- Takes the motor's torque into the countershaft of a gearbox; 600 a year.
- Datum: the front face of its teeth, with distances to the rear.
- Mating pinion: 23 teeth, normal module 2, 16.835° left-hand helix, axis 70 mm away, teeth from -2 to 24. The ratio wanted is 1.91.
- Countershaft seat: 28.04 mm, with a 36 mm shoulder at -6 and a key 8 x 7 x 25 sunk 4 mm.
- At 24 the wheel meets a bearing's inner ring; the bearing's outer ring begins at 40 mm across.
- It is lowered edge on through an opening 37.5 mm long, along the axis, and 120 mm wide.
- Torque is 227 Nm at peak, reversing, at up to 1,570 rpm, in oil at 100 °C.
- Backlash as cut is 0.17 mm, shared equally. The shop cannot grind teeth.

23 x 1.91 gives 44 teeth, right-handed to suit the pinion. Peak torque puts 227 / 0.046 = 4.9 kN on the teeth. I make them 22 mm wide, inside the pinion's 26, so a small axial error costs no contact. Case-hardened 16MnCr5 gives a hard flank over a tough core.

The blank is turned, the keyway broached, and the teeth hobbed. As the flanks cannot be ground afterwards, each tooth is cut 0.085 mm thin, which leaves room for growth in the quench. The bore is ground after hardening.

The 28 mm bore is 0.04 mm tight on its seat, so friction carries the reversing torque and the key is a safeguard. A hub runs from -6 to 24 to lengthen the grip. In front it is 46 mm across, well below the tooth roots, so the hob runs out freely. Behind, it drops to 37.5 mm and touches only the bearing's inner ring. At 30 mm overall, the wheel passes the opening.

CAD program (CadQuery, mm):

```python
"""First wheel."""

from math import acos, atan, cos, degrees, pi, radians, sin, tan
import cadquery as cq

CENTRES = 70
BACKLASH = 0.17  # of the mesh as hobbed, half from either gear; 0.13 once hardened
HELIX_1 = degrees(acos(2 * (23 + 44) / (2 * CENTRES)))
WHEEL_1 = dict(module=2, teeth=44, helix=HELIX_1, width=22)
WHEEL_1_AT = -123
COUNTER_REAR_AT = -99
WHEEL_1_KEY = (8, 7, 25, 4)
WHEEL_1_BORE, WHEEL_1_HUB_AT = 28, -129


def pitch_radius(gear):
    return gear["module"] * gear["teeth"] / 2 / cos(radians(gear["helix"]))


def twist(gear, along):
    return degrees(along * tan(radians(gear["helix"])) / pitch_radius(gear))


def gear_section(gear, thin=BACKLASH / 2):
    """Involute teeth of 20 degrees, with a tooth on +x."""
    count, pitch = gear["teeth"], pitch_radius(gear)
    pressure = atan(tan(radians(20)) / cos(radians(gear["helix"])))
    base, root, tip = pitch * cos(pressure), pitch - 1.25 * gear["module"], pitch + gear["module"]
    involute = lambda a: tan(a) - a
    half = lambda r: pi / 2 / count - thin / 2 / pitch + involute(pressure) - involute(acos(min(base / r, 1)))
    radii = [root + (tip - root) * k / 6 for k in range(7)]
    polar = lambda r, a: (r * cos(a), r * sin(a))
    section = cq.Workplane("XY")
    for middle in (2 * pi * k / count for k in range(count)):
        rise, fall = [polar(r, middle - half(r)) for r in radii], [polar(r, middle + half(r)) for r in radii[::-1]]
        section = (
            section.spline(rise)
            .threePointArc(polar(tip, middle), fall[0])
            .spline(fall)
            .threePointArc(polar(root, middle + pi / count), polar(root, middle + 2 * pi / count - half(root)))
        )
    return section.close()


def toothed(gear):
    """The toothed rim from z = 0 to its width."""
    return gear_section(gear).twistExtrude(gear["width"], twist(gear, gear["width"]))


def keyway_top(key, seat):
    return seat / 2 - key[3] + key[1] + 0.3


HUB_FRONT, HUB_REAR = WHEEL_1_HUB_AT - WHEEL_1_AT, COUNTER_REAR_AT - WHEEL_1_AT

front_hub = cq.Workplane("XY").circle(46 / 2).extrude(HUB_FRONT).faces("<Z").edges().chamfer(1)
rear_hub = (
    cq.Workplane("XY")
    .workplane(offset=WHEEL_1["width"])
    .circle(37.5 / 2)
    .extrude(HUB_REAR - WHEEL_1["width"])
    .faces(">Z")
    .edges()
    .chamfer(0.3)
)
keyway = (
    cq.Workplane("XY")
    .rect(keyway_top(WHEEL_1_KEY, WHEEL_1_BORE), WHEEL_1_KEY[0], centered=(False, True))
    .extrude(50, both=True)
)

wheel = (
    toothed(WHEEL_1)
    .union(front_hub)
    .union(rear_hub)
    .cut(cq.Workplane("XY").circle(WHEEL_1_BORE / 2).extrude(50, both=True))
    .faces("<Z or >Z")
    .edges(cq.selectors.RadiusNthSelector(0))
    .chamfer(0.5)
    .cut(keyway)
)

result = wheel
```
